This elbow housing of a 4 kg robot arm swings in a fork and carries the rolling forearm. Origin: where swing axis (y) and roll axis (x, forearm toward −x) cross; z is up.

- Fork cheeks: inner faces at y = −70 and +67.
- Swing reducer from y = −70: fixed ring Ø90 to y = −49; output ring Ø70 ends at y = −41, with eight M4 on a 63 circle. Its shaft needs a 22 × 6 bearing behind that.
- Far side: bearing, 78 outside, 10 wide, outer end near y = +65.
- Roll reducer: seat at x = −50, body Ø64, flange Ø84, twelve M3 on a 74 circle.
- Roll motor: 40 square, axis 44.75 below the roll axis, put in from the rear. Its plate bears at x = 0.5, with M4 at y = ±26.5.
- A cable bundle passes from the far bearing to the roll axis.
- Swing torque: 70 N m peak.
- Swing range: −51 to +225°. Just beyond it a lug on the fork, at y = −71 to −63 and 53 to 62.5 mm from the swing axis, meets a boss or a 10 × 8 buffer on this part.
- It also holds a rear cover (four M4), a cable bracket (two M3), an earth screw (M4), a lamp (M8) and, on a pad at z = 62, the user's brackets (four M4, 25 mm square).
- Indoors; 1,500 a year; keep it light.

Two reducers at right angles, a motor and a cable loop have to share one light box. At 1,500 a year I cast it in A356 in a gravity die, with sand cores for the room inside, and machine it from five sides. Walls are 4.5 mm, the skin has 1° of draft, and machined faces get 1.5 mm of stock. The recesses for the two reducers and the far bearing are cored too, 1.5 mm small on every face. Left solid, the casting would be up to 40.5 mm thick there, beside those walls: it would shrink porous, and about 0.85 kg more would go as chips. Cored, the web behind the swing reducer is cast 9.5 to 12.5 mm thick.

The drum is about 98 mm across at its ends. That leaves 3 mm round the swing reducer's room and 10 round the thin bearing. An 8 mm web carries the output screws: 70 N m on a 31.5 mm radius is 2.2 kN, or 280 N for each of eight. The roll reducer seats on metal 8 mm deep, enough for its M3 threads.

The rear is fully open, so motor and cables go in from there, and two cast ledges take the motor plate. Drum faces stop 1 and 1.5 mm short of the cheeks.

CAD program (CadQuery, mm):

```python
"""Arm 3, the elbow housing, with the brief's origin. J3 is its swing axis and J4 the roll axis; the other J numbers are the arm's other axes."""

import math
import cadquery as cq

DRAFT = 1  # degrees, on castings
STOCK = 1.5  # on the machined faces of castings
PRINT = 20  # a casting's skin runs on by this much past its open faces
LEAD_IN = 0.5
PRESS = 0.015
WARM_PRESS = 0.0005  # of its diameter, comes off a thin bearing's seat in aluminium, which then grips up to 70 degrees C; these bearings have C3 play
BUFFER_D, BUFFER_LENGTH, BUFFER_SEAT = 10, 8, 10.1  # polyurethane, at the stops of J3
ZERO_MARK, ZERO_MARK_DEPTH = 2.5, 1  # a setting blade drops into the grooves on both sides of a joint at its zero
ZERO_PIN = 4  # a setting pin does so at J2 and J3
PITCH = {3: 0.5, 4: 0.7, 5: 0.8, 8: 1.25}
CLEAR = {4: 4.5}
DRILL_POINT = 140
J3_ZERO = (44.5, -45)
ARM3_EARTH = (-16, 48)
FORK_R = 49
J3_DRIVE_Y, J3_CABLE_Y = -70, 67
ELBOW_SECTION = [(40, -72), (54, -25), (54, 38), (40, 51), (23, 61)]  # y, z
ELBOW_FRONT, ELBOW_REAR, ELBOW_WALL = -61, 54, 4.5
ELBOW_DRIVE_Y, ELBOW_CABLE_Y = J3_DRIVE_Y + 1, J3_CABLE_Y - 1.5
ELBOW_SCREWS = [(k * y, z) for y, z in ((46, 36), (35, -65)) for k in (1, -1)]
ELBOW_PAD_X, ELBOW_PAD_Z, ELBOW_PAD_PITCH, ELBOW_PAD_R = 13, 62, 25, 4
LAMP_AT = (-20, 15, 60)
STOP_BOSSES, STOP_BOSS_D = [(-38, -61, 44), (-52.5, -68.5, 24.5)], 12
J3_STOP_R, J3_BOSS_BUFFER = 58, 164.5  # the longer boss and the buffer beside it; they meet the lug about 1 degree beyond the range of J3
ELBOW_BRACKET_SCREWS = [(12, 46), (28, 46)]
J4_SEAT = -50
ELBOW_FRONT_INSIDE = J4_SEAT + 4  # the back of the front wall, round the J4 reducer's seat
MOTOR_BELT_Z = 19.5  # from the J4 motor's face to the middle of its belt
MOTOR_PLATE = 3
BELT_TEETH, BELT_DRIVER, BELT_DRIVEN = 70, 35, 45  # at J4
TOOTH_PITCH = 3  # 3GT
HOLLOW_OD, HOLLOW_PCD, HOLLOW_BOLTS, HOLLOW_BODY, HOLLOW_IN_Z = 84, 74, 12, 64, -35.5  # the J4 reducer
FLAT_OD, FLAT_LENGTH, FLAT_OUT_D, FLAT_OUT_BOLTS = 90, 29, 70, 8  # the J3 reducer
FLAT_OUT_PCD = 63
WEB = 8
O_RING_CORD = 1.5
O_RING_GROOVE = 1.2
OUTPUT_O_RING = 53


def polar(radius, angle):
    return radius * math.cos(math.radians(angle)), radius * math.sin(math.radians(angle))


def left_right(half):
    return half + [(-u, v) for u, v in reversed(half)]


def tap_drill(d):
    return round(d - PITCH[d] + 0.001, 1)


def through(d, thickness):
    """The depth of a thread that is tapped right through."""
    return thickness + 2 * PITCH[d]


def drill_point(d):
    return d / 2 / math.tan(math.radians(DRILL_POINT / 2))


def turned_holes(spots, profile):
    """Holes with a turned profile of (diameter, z) corners, at the points of a workplane."""
    hole = cq.Workplane("XZ").polyline([(d / 2, z) for d, z in profile]).close().revolve(360, (0, 0), (0, 1)).val()
    return spots.eachpoint(lambda place: hole.moved(place), True)


def threads(spots, d, depth):
    core, end = tap_drill(d), depth + 2 * PITCH[d]
    return turned_holes(spots, [(0, -end - drill_point(core)), (core, -end), (core, -depth), (d, -depth), (d, 0), (0, 0)])


def pitch_radius(teeth):
    return teeth * TOOTH_PITCH / (2 * math.pi)


def centres(teeth, driver, driven):
    """The distance between the pulleys at which the belt is taut."""
    r0, r1 = pitch_radius(driver), pitch_radius(driven)
    free = teeth * TOOTH_PITCH - math.pi * (r0 + r1)
    return (free + math.sqrt(free ** 2 - 8 * (r1 - r0) ** 2)) / 4


bottom, top = ELBOW_SECTION[0][1], ELBOW_SECTION[-1][1]
seat = J3_DRIVE_Y + FLAT_LENGTH
web = seat + WEB
ledge = J4_SEAT - HOLLOW_IN_Z - 1.5 + MOTOR_BELT_Z - MOTOR_PLATE
motor_z = -centres(BELT_TEETH, BELT_DRIVER, BELT_DRIVEN)
plate_screws = [(-26.5, motor_z), (26.5, motor_z)]
buffer_x, buffer_z = polar(J3_STOP_R, J3_BOSS_BUFFER)

# Skin
side_corners = [
    (ELBOW_FRONT - 0.5, bottom - 0.7),
    (ELBOW_REAR + PRINT, bottom - 0.7),
    (ELBOW_REAR + PRINT, top + 0.4),
    (-33, top + 0.4),
    (ELBOW_FRONT - 0.5, 48),
]
side_outline = cq.Sketch().polygon(side_corners + side_corners[:1]).vertices().fillet(3)
section = (
    cq.Workplane("YZ", origin=(-70, 0, 0))
    .polyline(left_right([(37, bottom - 10), *ELBOW_SECTION[1:-1], (6, top + 10)])).close()
    .extrude(160)
    .edges("|X").fillet(3)
)
drum = cq.Workplane("XZ").circle(FORK_R + 1.15).extrude(70 + PRINT, taper=DRAFT).mirror("XZ", union=True)
pad = (
    cq.Workplane("XY", origin=(ELBOW_PAD_X, 0, top - 3))
    .polyline(left_right([(17.5, -17.5), (17.8, 0), (17.5, 17.5)])).close()
    .extrude(ELBOW_PAD_Z - top + 3)
    .edges("|Z").edges("<Y or >Y").fillet(ELBOW_PAD_R)
)
skin = (
    cq.Workplane("XZ").placeSketch(side_outline).extrude(60, taper=DRAFT)
    .mirror("XZ", union=True)
    .intersect(section)
    .union(drum)
    .union(pad)
)
for x, y, z in STOP_BOSSES:
    skin = skin.union(cq.Workplane("XZ", origin=(x, -40, z)).circle(STOP_BOSS_D / 2).extrude(-40 - y, taper=DRAFT))
skin = skin.union(  # the buffer's pedestal
    cq.Workplane("XZ", origin=(buffer_x, -44, buffer_z))
    .circle((BUFFER_D - 0.6) / 2)
    .extrude(-44 - STOP_BOSSES[0][1], taper=DRAFT)
)

# Room inside, less the bosses and seats that stand in it
room = (
    cq.Workplane("YZ", origin=(ELBOW_FRONT + ELBOW_WALL, 0, 0))
    .polyline(left_right(ELBOW_SECTION)).close()
    .offset2D(-ELBOW_WALL, "intersection")
    .extrude(120)
    .edges("|X").fillet(7 - ELBOW_WALL)
    .cut(cq.Workplane("XZ", origin=(0, 60, 0)).polyline([(-70, 38), (-30, 57.5), (-70, 70)]).close().extrude(120))
    # the J4 reducer's seat
    .cut(cq.Workplane("ZY", origin=(J4_SEAT + 8, 0, 0)).circle(HOLLOW_OD / 2 + 5).extrude(20))
    .cut(cq.Workplane("ZY", origin=(ELBOW_FRONT_INSIDE, 0, 22.5)).rect(95, 120).extrude(20))
    # the J3 reducer's cup
    .cut(cq.Workplane("XZ", origin=(0, web, 0)).circle(FORK_R + 0.5).extrude(web + 60))
    .cut(cq.Workplane("XZ", origin=(0, web + 3, 0)).circle(16).extrude(3))
    # cover screws, cable bracket and earth screw
    .cut(cq.Workplane("YZ", origin=(ELBOW_REAR - 12, 0, 0)).pushPoints(ELBOW_SCREWS).circle(5.5).extrude(30))
    .cut(cq.Workplane("YZ", origin=(ELBOW_REAR - 9, 21.5, 55.75)).rect(29, 28.5).extrude(30).edges("|X").fillet(3))
    .cut(
        cq.Workplane("YZ", origin=(ELBOW_REAR - 7, ARM3_EARTH[0], ARM3_EARTH[1] + 7.25))
        .rect(11, 25.5).extrude(30).edges("|X").fillet(3)
    )
    # user pad threads
    .cut(
        cq.Workplane("XY", origin=(ELBOW_PAD_X, 0, ELBOW_PAD_Z - 11))
        .rarray(ELBOW_PAD_PITCH, ELBOW_PAD_PITCH, 2, 2).circle(5).extrude(19)
    )
)
for k in (-1, 1):  # motor ledges
    room = room.cut(
        cq.Workplane("YZ", origin=(ledge - 6, k * 40.75, motor_z)).rect(38.5, 14).extrude(5).edges("|X").fillet(3)
    )
room = room.cut(cq.Workplane("YZ", origin=(ledge - 2, 0, 0)).pushPoints(plate_screws).circle(4.5).extrude(2))

# Drum faces and cover rim
envelope = cq.Workplane("XY", origin=(-80, ELBOW_DRIVE_Y, -90)).box(
    ELBOW_REAR + 80, ELBOW_CABLE_Y - ELBOW_DRIVE_Y, 180, centered=False
)
arm = skin.intersect(envelope).cut(room)

# J3 reducer room and pilot, O-ring seat, 6900 bearing seat and shaft relief
pilot_r, o_ring_r, bearing_r = FLAT_OUT_D / 2, OUTPUT_O_RING / 2 + O_RING_CORD, (22 - PRESS) / 2
drive_recess = (
    cq.Workplane("XY")
    .polyline([
        (0, J3_DRIVE_Y),
        (FLAT_OD / 2 + 0.75, J3_DRIVE_Y),
        (FLAT_OD / 2 + 0.75, seat - 3),
        (pilot_r + LEAD_IN, seat - 3),
        (pilot_r, seat - 3 + LEAD_IN),
        (pilot_r, seat),
        (o_ring_r, seat),
        (o_ring_r, seat + O_RING_GROOVE),
        (bearing_r + LEAD_IN, seat + O_RING_GROOVE),
        (bearing_r, seat + O_RING_GROOVE + LEAD_IN),
        (bearing_r, seat + 6),
        (9, seat + 6),
        (9, seat + 7),
        (0, seat + 7),
    ]).close()
    .revolve(360, (0, 0), (0, 1))
)

# Thin bearing seat and its shoulder
thin_r = 78 * (1 - WARM_PRESS) / 2
cable_recess = (
    cq.Workplane("XY")
    .polyline([
        (0, ELBOW_CABLE_Y - 22),
        (36, ELBOW_CABLE_Y - 22),
        (36, ELBOW_CABLE_Y - 10),
        (thin_r, ELBOW_CABLE_Y - 10),
        (thin_r, ELBOW_CABLE_Y - LEAD_IN),
        (thin_r + LEAD_IN, ELBOW_CABLE_Y),
        (0, ELBOW_CABLE_Y),
    ]).close()
    .revolve(360, (0, 0), (0, 1))
)

# J4 reducer seat and bore
j4_recess = (
    cq.Workplane("XY")
    .polyline([
        (J4_SEAT - 12, 0),
        (J4_SEAT - 12, HOLLOW_OD / 2 + 1),
        (J4_SEAT, HOLLOW_OD / 2 + 1),
        (J4_SEAT, HOLLOW_BODY / 2 + LEAD_IN),
        (J4_SEAT + LEAD_IN, HOLLOW_BODY / 2),
        (J4_SEAT + 10, HOLLOW_BODY / 2),
        (J4_SEAT + 10, 0),
    ]).close()
    .revolve(360, (0, 0), (1, 0))
)
arm = arm.cut(drive_recess).cut(cable_recess).cut(j4_recess)

# Output screws and their seats
first_bolt = 180 / FLAT_OUT_BOLTS
arm = arm.cut(
    cq.Workplane("XZ", origin=(0, seat, 0))
    .polarArray(FLAT_OUT_PCD / 2, first_bolt, 360, FLAT_OUT_BOLTS)
    .circle(CLEAR[4] / 2).extrude(-(WEB + 1))
).cut(
    cq.Workplane("XZ", origin=(0, web + 0.5, 0))
    .polarArray(FLAT_OUT_PCD / 2, first_bolt, 360, FLAT_OUT_BOLTS)
    .circle(4).extrude(4)
)

# Hole for the setting pin
pin_x, pin_z = polar(*J3_ZERO)
arm = arm.cut(turned_holes(
    cq.Workplane("ZX", origin=(pin_x, ELBOW_CABLE_Y, pin_z)),
    [
        (0, -7 - drill_point(ZERO_PIN)),
        (ZERO_PIN - 0.2, -7),
        (ZERO_PIN - 0.2, -6),
        (ZERO_PIN, -6),
        (ZERO_PIN, 0),
        (0, 0),
    ],
))

# Buffer seat and threads for the range stops
arm = arm.cut(
    cq.Workplane("XZ", origin=(buffer_x, STOP_BOSSES[1][1], buffer_z))
    .circle(BUFFER_SEAT / 2).extrude(-(BUFFER_LENGTH + 0.5))
)
for boss in STOP_BOSSES:
    arm = arm.cut(threads(cq.Workplane("XZ", origin=boss), 5, 7))

# J4 reducer screws
arm = arm.cut(threads(
    cq.Workplane("ZY", origin=(J4_SEAT, 0, 0)).polarArray(HOLLOW_PCD / 2, 0, 360, HOLLOW_BOLTS), 3, 6
))

# Cover screws, cable bracket screws, earth screw and motor plate screws
rear = cq.Workplane("YZ", origin=(ELBOW_REAR, 0, 0))
arm = (
    arm.cut(threads(rear.pushPoints(ELBOW_SCREWS), 4, 6.5))
    .cut(threads(rear.pushPoints(ELBOW_BRACKET_SCREWS), 3, 5))
    .cut(threads(rear.pushPoints([ARM3_EARTH]), 4, through(4, 7)))
    .cut(threads(cq.Workplane("YZ", origin=(ledge, 0, 0)).pushPoints(plate_screws), 4, through(4, 6)))
)

# Zero marks of J4
arm = arm.cut(
    cq.Workplane("ZY", origin=(ELBOW_FRONT - 1, 0, 0))
    .pushPoints([(-46.5, 0), (46.5, 0)])
    .slot2D(11 + ZERO_MARK, ZERO_MARK)
    .extrude(-(ZERO_MARK_DEPTH + 1))
)

# User pad threads, lamp seat and lamp thread
arm = (
    arm.cut(threads(
        cq.Workplane("XY", origin=(ELBOW_PAD_X, 0, ELBOW_PAD_Z)).rarray(ELBOW_PAD_PITCH, ELBOW_PAD_PITCH, 2, 2), 4, 7
    ))
    .cut(cq.Workplane("XY", origin=LAMP_AT).circle(6.5).extrude(STOCK))
    .cut(threads(cq.Workplane("XY", origin=LAMP_AT), 8, through(8, ELBOW_WALL)))
)

result = arm
```
